Two of these carry the pitch axis of a drone's camera mount, one on the outside of each arm of a sheet-metal yoke, so 300 are needed a year. The arm has a 20.2 mm hole on the axis and three M3 threads on a 32 mm circle; the bearing is a 6800, 10 × 19 × 5 mm, whose outer side must lie 7 mm from the arm's face, and a shaft shoulder of 12.6 mm reaches it from the arm's side. The drive belt and the payload load the bearing with about 215 N at most, and a pulley turns from 12 mm outward.

The bearing must sit square to the arm and true to its hole. So seat, flange and spigot are turned in one chucking from 6061-T6 bar, and only the screw holes follow, in a jig.

The spigot, 20 mm across and 1.2 mm long, centres the housing in the arm. The seat is 5 mm deep from the outer end, 7 mm from the arm, and 0.015 mm smaller than the bearing, which is pressed in. Behind it a lip with a 16.6 mm bore supports the outer ring only and clears the shaft's shoulder by 2 mm all round.

The body is 24 mm across, a 2.5 mm wall round the bearing. That leaves 1.1 mm between it and the heads of button screws on the 32 mm circle. The flange is 40 mm across and 2.5 mm thick, with 3.4 mm holes. The housing ends at 7 mm, which leaves 5 mm for the shaft's circlip before the pulley.

CAD program (CadQuery, mm):

```python
"""Bearing housing."""

import cadquery as cq

M3_CLEAR = 3.4
BEARING, BEARING_TIGHT = (10, 19, 5), 0.015  # 6800, in an N7 seat
HOUSING_D, HOUSING_H, HOUSING_FLANGE_D, HOUSING_FLANGE_T, HOUSING_PCD = 24, 7, 40, 2.5, 32
HOUSING_LIP_D, SPIGOT_D, SPIGOT_H, HOUSING_EDGE = 16.6, 20, 1.2, 0.3

screws = (
    cq.Workplane("XY")
    .polarArray(HOUSING_PCD / 2, 90, 360, 3)
    .circle(M3_CLEAR / 2)
    .extrude(HOUSING_FLANGE_T)
)

housing = (
    cq.Workplane("XY")
    .circle(HOUSING_FLANGE_D / 2)
    .extrude(HOUSING_FLANGE_T)
    .union(cq.Workplane("XY").circle(HOUSING_D / 2).extrude(HOUSING_H))
    .union(cq.Workplane("XY").circle(SPIGOT_D / 2).extrude(-SPIGOT_H))
    .faces(">Z")
    .workplane()
    .cboreHole(HOUSING_LIP_D, BEARING[1] - BEARING_TIGHT, BEARING[2])  # seat of a 6800 bearing
    .faces(">Z")
    .edges()
    .chamfer(HOUSING_EDGE)
    .faces("<Z")
    .edges(cq.selectors.RadiusNthSelector(-1))
    .chamfer(HOUSING_EDGE)
    .cut(screws)
)

result = housing
```
